A screwdriver must not turn the key wheel of our guard switch. One blocker on each side locks the wheel until the real key pushes both outward. Two per switch, 60,000 a year, one design for both sides; dust and coolant.

Heights are from the 5 mm axle, distances from the wheel's middle plane:
- Wheel: face at 4 mm, with a slot 3.8 mm wide and 1.45 mm deep from 8.4 mm height upward.
- Fixed rib: upper edge 8.5 mm below the axle, side face at 6.85 mm. Floor 11 mm below the axle.
- Outer wall at 8.35 mm, roof at 12.5 mm height.
- Spring, 3 mm across, at 7.2 mm height: pushes inward with 0.9 N, 1.5 N with the key in.
- Key rail: outer face at 6.8 mm, nose tapered by 1.8 mm. It comes from the front, 2.9 to 5.4 mm above the axle, or from the top, equally far behind it.

The piece is a rocking plate with a tooth. It hangs on the axle by a 5.4 mm hole, whose play lets it lean 6.5° over the rib. Upright, its inner face is at 6.85 mm, just outside the key's rail, and its 1.2 mm thickness leaves 0.3 mm to the outer wall.

The tooth is 2.8 mm wide and 2.1 mm long. Leaning, it reaches about 1.4 mm into the wheel. Upright, its tip stands at 6.85 - 2.1 = 4.75 mm, 0.75 mm clear of the wheel's face.

When it leans, the plate stands in the rail's way. The inner face is therefore bevelled along its sides and shoulders, 1.5 mm wide and 0.7 mm deep, to lead the rail in from either direction. A recess 0.4 mm deep keeps the spring in place.

The plate is symmetrical, so one mould serves both sides. Metal injection moulding in 420 stainless, later hardened, forms tooth and bevels together.

The part in CadQuery (millimetres):

```python
"""Blocker. It hangs on the axle with its tooth in the wheel, until a rail of the key rocks it outward; its inner face is z = 0"""

import cadquery as cq

AXLE_D = 5
FLAP_T = 1.2
FLAP_W = 15
FLAP_FOOT = -10.5
FLAP_SHOULDER = 8
TOOTH_W = 2.8
TOOTH_LOW = 9.1
TOOTH_TOP = 11
TOOTH_L = 2.1
SPRING_AT = 7.2
SPRING_SEAT = 3.3
SPRING_RECESS = 0.4
LEAD = 1.5

flap = (
    cq.Workplane("XY", origin=(0, FLAP_FOOT, 0))
    .rect(FLAP_W - 2 * LEAD, FLAP_SHOULDER - FLAP_FOOT - LEAD, centered=(True, False))
    .workplane(offset=FLAP_T - 0.5)
    .rect(FLAP_W, FLAP_SHOULDER - FLAP_FOOT, centered=(True, False))
    .workplane(offset=0.5)
    .rect(FLAP_W, FLAP_SHOULDER - FLAP_FOOT, centered=(True, False))
    .loft(ruled=True)
)
neck = cq.Workplane("XY").box(TOOTH_W + 2, TOOTH_TOP, FLAP_T, centered=(True, False, False))
tooth = cq.Workplane("XY", origin=(0, TOOTH_LOW, -TOOTH_L)).box(
    TOOTH_W, TOOTH_TOP - TOOTH_LOW, TOOTH_L, centered=(True, False, False)
)

blocker = (
    flap.union(neck)
    .union(tooth)
    .copyWorkplane(cq.Workplane("XY", origin=(0, 0, FLAP_T)))
    .pushPoints([(0, 0)])
    .hole(AXLE_D + 0.4)
    .pushPoints([(0, SPRING_AT)])
    .hole(SPRING_SEAT, SPRING_RECESS)
)

result = blocker
```
